A long steel trough on a boom guides a sliding hose carrier. This part joins the trough's front end to the boom.

- The trough is open at the top, 74 mm wide and 80 mm high outside, with 7 mm outer corner radii and 3 mm walls. The part ends flush with its mouth.
- Behind the part stands a bracket on the boom, 10 mm thick, whose top edge touches the trough's underside; ahead of the part comes a replaceable plastic liner. Two M8 bolts clamp all three, 20 mm to each side of the trough's middle and 22 mm below its underside.
- The carrier must pass through the trough freely.
- Trough, carrier and hoses press down with up to 1 kN.
- The boom's web is 50 mm from the trough's side.
- 30 a year, for outdoor use in paint mist.

I make a U-shaped yoke, laser-cut from 10 mm S355 plate. Its notch is 75 mm wide and 80 mm deep with 7 mm corners. That leaves the trough 0.5 mm of play on each side, which the welds bridge; into a 74 mm notch, a trough folded a few tenths too wide wouldn't go. Nothing enters the trough, and the carrier passes freely.

The yoke is welded from behind, with a 3 mm fillet 60 mm long up each side of the trough, starting 10 mm above its underside. There is no weld under the trough, where the bracket stands, nor in front, where the liner lies flat. At 1 kN the two welds see about 4 MPa.

The legs are 14.5 mm wide, which brings the yoke to 104 mm. They reach the trough's rims and back up the liner on both sides. That still leaves 35 mm to the boom's web.

Below the notch the plate is 42 mm high. The two 9 mm holes sit about halfway down it, clear of the weld above. The bolts keep the liner replaceable, while the yoke stays on the trough. At 1 kN strength doesn't set the thickness; 10 mm gives a flat, stiff face for the clamped joint.

The part in OpenSCAD (millimetres):

```openscad
// Guide flange.
//
// x runs across the boom from its middle, y up and z forward. The trough's middle is at x = 251
// and its underside at y = -93.5; its mouth is at z = 10.

$fn = 96;
eps = 0.01;

BOTH = [-1, 1];  // near side, far side
LIGHT = 10;
GAP = 0.5;  // play under the carrier's skid, which is SHOE_T thick
CLEAR_8 = 9;
TRACK_Y = 214;
TRACK_W = 74;
TRACK_T = 3;
TRAY_H = 80;
CARRIER_Z = -20;
CARRIER_H = 100;
TRACK_MID = TRACK_Y + TRACK_W / 2;
SHOE_T = 20;
CARRIER_LOW = CARRIER_Z - CARRIER_H / 2;
GUIDE_Z = CARRIER_LOW - SHOE_T - GAP - TRACK_T;
GUIDE_H = TRAY_H;
GUIDE_BOLTS = [for (hand = BOTH) [TRACK_MID + 20 * hand, GUIDE_Z - 22]];

wide = TRACK_W + 1;  // lets in a trough folded a few tenths too wide
radius = TRACK_T + 4;
thick = LIGHT;

low = GUIDE_Z - 42;
top = GUIDE_Z + GUIDE_H;

module oblong(size, radius, at = [0, 0]) {
    translate(at)
        offset(r = radius)
            square([size[0] - 2 * radius, size[1] - 2 * radius], center = true);
}

module drill(points, d, depth) {
    for (p = points)
        translate([p[0], p[1], -eps])
            cylinder(d = d, h = depth + 2 * eps);
}

difference() {
    linear_extrude(thick)
        oblong([TRACK_W + 30, top - low], 5, [TRACK_MID, (top + low) / 2]);
    translate([0, 0, -eps])
        linear_extrude(thick + 2 * eps)
            oblong([wide, 2 * GUIDE_H], radius, [TRACK_MID, GUIDE_Z + GUIDE_H]);
    drill(GUIDE_BOLTS, CLEAR_8, thick);
}
```
